A 100 g recording camera is strapped against a leaning carbon plate on a racing drone, and needs something soft behind it that stops it slipping and keeps it off the screws. The plate is 53 mm wide and 33.6 mm high. Measured from its lower edge and centre line, two button heads, 5.7 mm across and 1.65 mm high, sit at 22.5 mm up and 22 mm to each side. The strap's slot, 22.5 × 2.2 mm, is centred 3.1 mm up. Three chevron openings, 24 mm wide with their apexes at 12, 20.2 and 28.4 mm, must stay open. They point upward. Their arms are 3.4 mm wide, and the arms' midline, on which the apexes are measured, falls 4.4 mm to each end. Corners are rounded to 1.5 mm at the apex and 1.2 mm at the ends. Outdoor use, 2,000 a year.

Foam gives both the grip and the cushion. Self-adhesive sheet cut on a steel-rule die needs only a cheap tool and no glue at assembly.

The sheet is 3 mm thick, so it stands 1.35 mm above the screw heads and can squeeze that far before the camera touches metal. At 31.5 mm wide it passes between the heads with 3.4 mm on each side. It begins 5.8 mm up, clear of the strap's slot, and runs 27.8 mm to the plate's top edge.

The three chevrons are cut through the foam in the plate's own shape, so the openings line up. Between them the foam is about 4.6 mm high. The lowest chevron also opens to the pad's lower edge, over its full 24 mm. With foam under it, only about 0.5 mm would be left under its ends. Those strips might tear when the backing is peeled, and they alone would hold the piece under that chevron, 24 mm wide and about 4.3 mm high, whose grip would be lost if it came away. Nor could a steel-rule die cut them cleanly, as its rule is about 0.7 mm thick, more than the strip. Leaving that piece out costs 54 of 618 mm² of foam, and the narrowest foam there is 3.75 mm wide, beside the chevron's ends.

The part in CadQuery (millimetres):

```python
"""Camera pad."""

import math
import cadquery as cq

CAMERA_PAD, CAMERA_PAD_V = (31.5, 27.8, 3), 5.8  # it stands 1.35 over the heads of the plate's screws
CHEVRONS, CHEVRON = (12, 20.2, 28.4), (12, 4.4, 3.4)


def bent_slot(half, drop, width, thick):
    """A chevron with its apex on the origin."""
    high = width / 2 * math.hypot(half, drop) / half
    return (
        cq.Workplane("XY")
        .polyline([
            (0, high), (half, high - drop), (half, -high - drop),
            (0, -high), (-half, -high - drop), (-half, high - drop),
        ])
        .close()
        .extrude(thick)
        .edges("|Z").edges("not (<X or >X)").fillet(1.5)
        .edges("|Z and (<X or >X)").fillet(1.2)
    )


width, height, thick = CAMERA_PAD
(half, drop, _), lowest = CHEVRON, CHEVRONS[0]

pad = (
    cq.Workplane("XY", origin=(0, CAMERA_PAD_V, 0))
    .box(width, height, thick, centered=(True, False, False))
    .edges("|Z").fillet(1.5)
)

chevron = bent_slot(*CHEVRON, thick)
for v in CHEVRONS:
    pad = pad.cut(chevron.translate((0, v, 0)))

# the lowest chevron opens to the pad's lower edge: the strips under its ends would be too thin to cut
opening = (
    cq.Workplane("XY")
    .polyline([(0, lowest), (half, lowest - drop), (half, 0), (-half, 0), (-half, lowest - drop)])
    .close()
    .extrude(thick)
)

result = pad.cut(opening)
```
